A gearmotor turns the lift screw of a small carrier through a jaw coupling. This plate holds the gearmotor. The screw's axis is the datum. Two parallel steel ribs run along it, 104 mm apart inside, from 29.5 mm below the axis to 20.5 mm above. Below them is a slot 105 mm wide in the base sheet. The gearmotor has a 90 mm square flange 8 mm thick, a 60 mm pilot 3 mm high, and four holes for M6 screws on a 104 mm circle at 45 degrees. It weighs 4.7 kg and hangs out from the plate by 224 mm. It turns with 23 N m; the screw's thrust is taken by another plate 127 mm ahead. The two plates' bores must lie in one line, since the coupling allows little offset. One per vehicle, 60 a year.

Alignment decides this part, because 23 N m across 104 mm is only about 220 N at each rib. It is a 10 mm S235 plate, cut by laser and welded between the ribs. Its width is the ribs' spacing, 104 mm, and it drops into the base slot with 0.5 mm each side.

A height of 96 mm backs the whole motor flange with 3 mm to spare above and below. The thickness gives the M6 screws 8 mm of thread and the pilot a full seat.

Welding moves the plate, so the 60 mm pilot bore is finished afterwards in line with the thrust plate's bore. It has 0.04 mm of play on the pilot.

The model, in CadQuery:

```python
"""Motor plate."""

import cadquery as cq

PILOT_PLAY = 0.04
GEARMOTORS = {"Steering": dict(d=60, flange=70, pcd=82, bolt=5, pilot=50, gear=66, shaft=14, out=50, key=5, frame=60, motor=58),
              "Lift": dict(d=80, flange=90, pcd=104, bolt=6, pilot=60, gear=66, shaft=20, out=44, key=6, frame=60, motor=100, brake=76),
              "Roller": dict(d=80, flange=90, pcd=104, bolt=6, pilot=60, gear=66, shaft=20, out=55, key=6, frame=70, motor=58, brake=56),
              "Angle": dict(d=38, flange=46, pcd=52, bolt=4, pilot=25, gear=42, shaft=10, out=50, key=0),
              "Traction": dict(gear=18, frame=80, motor=90, brake=87)}
RIB_X = 52
MOTOR_PLATE_T = 10

unit = GEARMOTORS["Lift"]

result = (
    cq.Workplane("XY")
    .box(2 * RIB_X, 2 * 48, MOTOR_PLATE_T, centered=(True, True, False))
    .faces(">Z")
    .workplane(origin=(0, 0, 0))
    .hole(unit["pilot"] + PILOT_PLAY)
    .polarArray(unit["pcd"] / 2, 45, 360, 4)
    .hole(unit["bolt"])
)
```
